Under the carriage of a rover's soil drill, this piece holds the 40 mm tube round the auger and leads soil from the tube's 24 mm side port to a fixed receiver; one is needed a year. From the auger's axis at the carriage's underside (y to the rear, z up), the tube's top is at z = -4, its port at z = -20 toward -x and a 3 mm hole for a pin at z = -26 toward -y, a 10 mm shaft passes down the middle, the auger's set screw faces -x at z = -28 and must stay within reach of a key, and a gearmotor above the 6 mm carriage has four M4 threads on a 42 mm square. At the top of the stroke the receiver's 28 mm bore waits in the plane y = -35.5, centred on x = -73, z = -82, sloping 45° and turned 35° forward from -x; the feed pulls with up to 300 N.

The awkward shape is the spout, which has to leave the tube sideways and then turn down and forward. Printed in PA12 powder, block and spout are one piece, with no joint to catch soil.

The block is 56 mm square and 38 mm high. Four long screws go right through it and the carriage into the gearmotor, so they need no threads in it. The tube is bonded 34 mm deep: if the whole 300 N hung on it, the glue round the port would see 300/(π × 40 × 34 - π × 12²) = 0.08 MPa. A screw from the front pins it as well.

The spout has a 24 mm bore, like the port, and 2 mm walls. It follows the receiver's axis and is cut off at y = -34, which leaves 1.5 mm to the receiver. It can therefore pass up and down freely, and below the top of the stroke it is simply open. A 6 mm hole toward -x goes through the spout's roof, in line with the set screw.

The model, in build123d:

```python
"""Tube holder. Hangs under the carriage from z = 0, with the tube bonded and pinned in its socket. Its spout ends flush with the carriage's front, where it faces the receiver
at the top of the stroke and is open below. A key reaches the auger's set screw through the spout's roof."""

import math
from collections import namedtuple
from build123d import *

PRINT_FIT = 0.4
AUGER_Y = 445
CARRIAGE_Z = 780
AUGER_TOP = 760
TUBE_D = 40
HOLDER = 56
HOLDER_H = 38
SPOUT_D, SPOUT_BORE, SPOUT_X, SPOUT_Z, SPOUT_SLOPE, SPOUT_TURN = 28, 24, -22, CARRIAGE_Z - 20, 45, 35
CARRIAGE_FRONT = AUGER_Y - 34
RECEIVER_REACH = 143
CLEAR = {2: 2.4, 3: 3.4, 4: 4.5, 5: 5.5, 6: 6.6, 8: 8.5}
PILOT = 2.3  # for a 2.9 tapping screw
X = Vector(1, 0, 0)
Y = Vector(0, 1, 0)
SIDES = (-1, 1)
CUT = Mode.SUBTRACT
Drilling = namedtuple("Drilling", "at along d depth tap pitch sink ream blind", defaults=(False, None, 0, False, False))


def sin(angle):
    return math.sin(math.radians(angle))


def cos(angle):
    return math.cos(math.radians(angle))


def corners(w, h, x=0, y=0):
    return [(x + i * w / 2, y + j * h / 2) for i in SIDES for j in SIDES]


def peg(d, start, along, length, mode=Mode.ADD):
    """A round boss or hole from a point along a direction."""
    add(Solid.make_cylinder(d / 2, length, Plane(start, z_dir=along)), mode=mode)


def rounds(d, z0, z1, places=((0, 0),), mode=Mode.ADD):
    """Round bosses or holes along z."""
    with Locations(*[(x, y, (z0 + z1) / 2) for x, y in places]):
        Cylinder(d / 2, z1 - z0, mode=mode)


def pad(x0, x1, y0, y1, z0, z1, r=0, mode=Mode.ADD):
    """A rectangular pad or pocket along z, with corner radius r."""
    with BuildSketch(Plane.XY.offset(z0)) as sketch:
        with Locations(((x0 + x1) / 2, (y0 + y1) / 2)):
            RectangleRounded(x1 - x0, y1 - y0, r) if r else Rectangle(x1 - x0, y1 - y0)
    extrude(sketch.sketch, z1 - z0, mode=mode)


AUGER_MOTOR_FEET = corners(42, 42)
SPOUT_WAY = Vector(-cos(SPOUT_SLOPE) * cos(SPOUT_TURN), -cos(SPOUT_SLOPE) * sin(SPOUT_TURN), -sin(SPOUT_SLOPE))
AUGER_THREADS = [Drilling((10, 0, -8), (-1, 0, 0), 5, 5.5, True)]
TUBE_TOP = CARRIAGE_Z - 4
TUBE_PIN_Z = CARRIAGE_Z - 26


def pipe(d, start, corner, end):
    """Two straight rounds that meet in a mitre."""
    first, second = (corner - start).normalized(), (end - corner).normalized()
    mitre = Plane(corner, z_dir=first + second)
    legs = [Solid.make_cylinder(d / 2, (far - corner).length + d, Plane(far, z_dir=corner - far)).split(mitre, keep) for far, keep in ((start, Keep.BOTTOM), (end, Keep.TOP))]
    return legs[0] + legs[1]


outlet, knee, front = Vector(0, 0, SPOUT_Z - CARRIAGE_Z), Vector(SPOUT_X, 0, SPOUT_Z - CARRIAGE_Z), CARRIAGE_FRONT - AUGER_Y
with BuildPart() as part:
    pad(-HOLDER / 2, HOLDER / 2, -HOLDER / 2, HOLDER / 2, -HOLDER_H, 0, 3)
    for d, mode in ((SPOUT_D, Mode.ADD), (SPOUT_BORE, CUT)):
        add(pipe(d, outlet, knee, knee + SPOUT_WAY * RECEIVER_REACH), mode=mode)
    split(bisect_by=Plane((0, front, 0), z_dir=Y))
    rounds(TUBE_D + PRINT_FIT, -2 * HOLDER_H, TUBE_TOP - CARRIAGE_Z, mode=CUT)
    rounds(10.8, -HOLDER_H, 0, mode=CUT)
    peg(6, (0, 0, AUGER_TOP + AUGER_THREADS[0].at[2] - CARRIAGE_Z), -X, HOLDER, CUT)
    rounds(CLEAR[4], -HOLDER_H, 0, AUGER_MOTOR_FEET, CUT)
    peg(PILOT, (0, -HOLDER / 2, TUBE_PIN_Z - CARRIAGE_Z), Y, HOLDER / 2, CUT)

result = part.part
```
